The front module of our pod washer needs a bar along the top of each side wall, one left and one right: 40 a year for 20 machines. It ties the posts together and carries the hood.

Lengths are in mm from the machine's front, depths from the bar's outer face, which is visible and flush with the skin.
- Below: 304 posts, 50 square, centred at 25 (on the right 27), 835 and 2095. On the right, a 40 x 20 tube also stands at 1465.
- Front end: a 50 x 50 bar crosses the front, its own end cut at 45°.
- Rear end: the module stops at 2120, where the next one begins.
- Inner face: cross bars arrive at 835, 1465 and 2095. The middle one brings a quarter of four 29 kg filter units' weight, 285 N.
- Above: the hood's side sheet stands on the bar, with M5 screws at 200 and 1920, 18 deep.

The machine works in a clean room.

This bar closes the frame above three posts and holds the hood's side sheet. I use the posts' own section, 304 tube 50 x 50 x 3, sawn, drilled and tapped, then polished after welding so that the joints disappear into the visible face.

On the left, the worst load lands midway between the posts at 835 and 2095. Taken as simply supported, 285 x 1260 / 4 = 89,800 N mm on about 8,000 mm³ gives 11 N/mm², with a sag of 0.3 mm.

The front end is mitred at 45° to match the front bar, so no open tube end shows at the corner. The outer face is 2120 long and the inner one 2070. The rear end is square, because the module ends there.

A mitre normally makes a bar left- or right-handed. Here the two M5 holes run through both the top and the bottom wall, so the same piece, turned over, serves the other side. That leaves two spare holes underneath each bar, which if open would let chips and polishing dust out of the tube into the clean room. After polishing and washing, and before the skin covers them, I close each with a stainless M5 x 5 set screw, flush and sealed with thread sealant.

CAD program (CadQuery, mm):

```python
"""Long top bar. The origin is its middle; the mitred front end is at -x, the outer face at -y."""

import cadquery as cq

SPLIT_Y = 2120  # the front and rear modules part here
POST = 50
POST_TUBE = (POST, POST, 3)
FASCIA_SCREW_IN = 18
SIDE_SCREW_FROM_END = 200

length = SPLIT_Y
width, height, wall = POST_TUBE

bore = (
    cq.Workplane("YZ")
    .rect(width - 2 * wall, height - 2 * wall)
    .extrude(length / 2, both=True)
    .edges("|X")
    .fillet(0.5 * wall)
)

mitre = (
    cq.Workplane("XY")
    .polyline([(-length / 2, -POST / 2), (POST - length / 2, POST / 2), (-length / 2, POST / 2)])
    .close()
    .extrude(POST / 2, both=True)
)

screw_x = length / 2 - SIDE_SCREW_FROM_END
screw_y = FASCIA_SCREW_IN - POST / 2
# M5 through both walls, for either side; set screws close the lower two after washing
screws = (
    cq.Workplane("XY")
    .pushPoints([(-screw_x, screw_y), (screw_x, screw_y)])
    .circle(5 / 2)
    .extrude(POST / 2, both=True)
)

bar = (
    cq.Workplane("YZ")
    .rect(width, height)
    .extrude(length / 2, both=True)
    .edges("|X")
    .fillet(1.5 * wall)
    .cut(bore)
    .cut(mitre)
    .cut(screws)
)

result = bar
```
